In a road robot's wheel drive, this part holds the bought stator, 70 mm across and 10 long, and the front 608 bearing of the rotor, which turns inside the stator with an air gap of 0.6 mm and up to 2.1 N m. Distances run forward from its rear face: the stator lies from 10 to 20 mm with 5 mm of winding beyond each end, the bearing from 26 to 33, and the reducer's face, 90 mm across with a centring recess of 50 × 3 mm, at 32; at the rear an end shield centres with a 70 mm spigot, 2 mm long. Four M4 screws on an 80 mm circle draw the whole stack together, heat must get out of the winding, and two drives a robot make 400 a year.

An air gap of 0.6 mm leaves little for eccentricity, so stator bore and bearing seat are turned in one chucking. The pilot for the reducer follows in a second, and the screw holes on the mill. Aluminium 6061-T6 turns well and leads the winding's heat to the outside; it is anodised.

The outside is 90 mm, flush with the reducer. The stator's bore, 70.05 mm, runs in from the rear to a shoulder at 20 mm, which places the stator for bonding, and its mouth also takes the end shield's spigot. The 10 mm wall leaves 2.75 mm on either side of the 4.5 mm screw holes.

The front wall begins at 26 mm, 1 mm clear of the winding. The bearing's seat is bored 0.01 mm under 22 for a press fit and ends on a shoulder at 33. Seat and shoulder take 8.8 mm, of which 2.8 mm lie in the 50 mm pilot, so the bearing adds only 6 mm to the stack.

CAD program (build123d, mm):

```python
"""Motor housing."""

from build123d import *

CUT = Mode.SUBTRACT
CLEAR = {3: 3.4, 4: 4.5, 5: 5.5, 6: 6.6, 8: 9}  # clearance holes
BEARINGS = {"608": (8, 12.5, 22, 7), "6002": (15, 20.4, 32, 9), "6004": (20, 27, 42, 12)}  # bore, inner ring, outside, width
SEAT_N7 = 0.01
SLIP = 0.03  # comes off a shaft or pilot that slides in
MOTOR_D = 90
TIE_PCD = 80
MOTOR_L = 32
STATOR_D = 70
STATOR_Z = 10
STACK_L = 10
MOTOR_ROOM = 26
PILOT_D = 50
PILOT_L = 3


def ring(pcd, count, z=0, start=0):
    return [Rot(0, 0, start + 360 * k / count) * Pos(pcd / 2, 0, z) for k in range(count)]


FLIP = Rot(180, 0, 0)
TIES = ring(TIE_PCD, 4, start=30)


def disc(d, z0, z1, mode=Mode.ADD):
    with Locations((0, 0, (z0 + z1) / 2)):
        Cylinder(d / 2, abs(z1 - z0), mode=mode)


def outline(plane, points, radius=0):
    """A polygon; a corner takes its own third number as its radius, or else the common one."""
    with BuildSketch(plane) as sketch:
        Polygon(*[p[:2] for p in points], align=None)
        for p in points:
            if r := p[2] if len(p) > 2 else radius:
                fillet(sketch.vertices().sort_by_distance((*p[:2], 0))[0], r)
    return sketch.sketch


def turn(profile, mode=Mode.ADD):
    """Revolves (diameter, z) corners about z."""
    revolve(outline(Plane.XZ, [(d / 2, *rest) for d, *rest in profile]), Axis.Z, mode=mode)


def bore(places, d, depth, frame=Location()):
    """Holes down from each place; frame is where the piece stands, if the places are the product's."""
    with Locations(*[frame.inverse() * place for place in places]):
        disc(d, 0.5, -depth, CUT)


MOTOR_SEAT, AXLE_SEAT = (BEARINGS[size][2] - SEAT_N7 for size in ("608", "6004"))
HOUSING_OUTSIDE = [(MOTOR_D - 1, 0), (MOTOR_D, 0.5), (MOTOR_D, MOTOR_L - 0.5), (MOTOR_D - 1, MOTOR_L), (PILOT_D - SLIP, MOTOR_L),
                   (PILOT_D - SLIP, MOTOR_L + PILOT_L - 0.7), (PILOT_D - 1, MOTOR_L + PILOT_L - 0.2)]
HOUSING_INSIDE = [(STATOR_D + 1, 0), (STATOR_D + 0.05, 0.5), (STATOR_D + 0.05, STATOR_Z + STACK_L), (STATOR_D - 2.5, STATOR_Z + STACK_L), (STATOR_D - 2.5, MOTOR_ROOM),
                  (22.6, MOTOR_ROOM), (MOTOR_SEAT, MOTOR_ROOM + 0.3), (MOTOR_SEAT, MOTOR_ROOM + 7), (18, MOTOR_ROOM + 7), (18, MOTOR_L + PILOT_L - 0.2)]

with BuildPart() as housing:
    turn(HOUSING_OUTSIDE + HOUSING_INSIDE[::-1])
    bore([tie * FLIP for tie in TIES], CLEAR[4], MOTOR_L + 1)

result = housing.part
```
